On top of a robot's forearm a corrugated hose of about 49 mm, full of motor cables, ends its free loop and must be gripped. The part wanted is the lower half of the clamp. It stands on a flat cast pad, 104 mm along the arm and 79 mm across, with two M8 threads 76 mm apart along the arm. The hose crosses the arm midway between the threads, with its axis 40 mm above the pad. A separate upper half meets this one at the height of that axis, and the same two screws go through both. The hose bends and tugs with each move of the elbow, with perhaps 200 N, in dust and oil mist. Annual need is 1,000.

This is a block with a half-round trough, so I mill it from flat aluminium bar, 6061-T6, and drill it in a jig. A mould or a casting would save little on so plain a shape.

The height is 40 mm, from the pad to the hose's axis, and the half bore is 48.5 mm across. That is slightly less than the hose, so the closed clamp squeezes it and it cannot creep. The trough is 60 mm long, to spread the grip over several corrugations where the hose bends. Its two ends are rounded by 2 mm, because the bending hose would chafe on square, sharp ones; 56 mm of full bore remains between them. I ask the upper half's designer for the same 2 mm on that trough's ends, or the hose would chafe there instead.

The block is 96 mm wide. The 9 mm screw holes then have 9 mm of metal toward the trough and 5.5 mm outside. Under the hose nearly 16 mm remains, far more than 200 N needs; the hose's height sets it, not strength. The two edges along the foot are rounded by 3 mm.

CAD program (FreeCAD, mm):

```python
"""Hose holder, drawn upside down: the hose's axis is z, and y runs from the face toward the upper half, at 0, to the foot on the pad, at 40."""

import math
import FreeCAD as App
import Part
from FreeCAD import Vector

HOSE_D = 48.5
HOLDER_W = 96
HOLDER_H = 40
HOLDER_L = 60
HOLDER_PITCH = 76
TROUGH_END_R = 2  # the hose bends over the trough's ends
CLEARANCE = {3: 3.4, 4: 4.5, 5: 5.5, 6: 6.6, 8: 9, 10: 11, 12: 13.5, 16: 17.5, 20: 22, 24: 25}

HOLDER_SCREWS = [Vector(s * HOLDER_PITCH / 2, 0, 0) for s in (1, -1)]
FOOT_R = 3

# half the width, the trough's radius and the end's z
w, r, z = HOLDER_W / 2, HOSE_D / 2, -HOLDER_L / 2
bulge = FOOT_R * (1 - math.sqrt(0.5))

profile = Part.Wire([
    Part.LineSegment(Vector(-w, 0, z), Vector(-r, 0, z)).toShape(),
    Part.Arc(Vector(-r, 0, z), Vector(0, r, z), Vector(r, 0, z)).toShape(),
    Part.LineSegment(Vector(r, 0, z), Vector(w, 0, z)).toShape(),
    Part.LineSegment(Vector(w, 0, z), Vector(w, HOLDER_H - FOOT_R, z)).toShape(),
    Part.Arc(
        Vector(w, HOLDER_H - FOOT_R, z),
        Vector(w - bulge, HOLDER_H - bulge, z),
        Vector(w - FOOT_R, HOLDER_H, z),
    ).toShape(),
    Part.LineSegment(Vector(w - FOOT_R, HOLDER_H, z), Vector(-w + FOOT_R, HOLDER_H, z)).toShape(),
    Part.Arc(
        Vector(-w + FOOT_R, HOLDER_H, z),
        Vector(-w + bulge, HOLDER_H - bulge, z),
        Vector(-w, HOLDER_H - FOOT_R, z),
    ).toShape(),
    Part.LineSegment(Vector(-w, HOLDER_H - FOOT_R, z), Vector(-w, 0, z)).toShape(),
])
holder = Part.Face(profile).extrude(Vector(0, 0, HOLDER_L))

trough_ends = [e for e in holder.Edges if isinstance(e.Curve, Part.Circle) and abs(e.Curve.Radius - r) < 1e-4]
holder = holder.makeFillet(TROUGH_END_R, trough_ends)

holes = [
    Part.makeCylinder(CLEARANCE[8] / 2, HOLDER_H + 2, s + Vector(0, -1, 0), Vector(0, 1, 0))
    for s in HOLDER_SCREWS
]
result = holder.cut(holes)
Part.show(result)
```
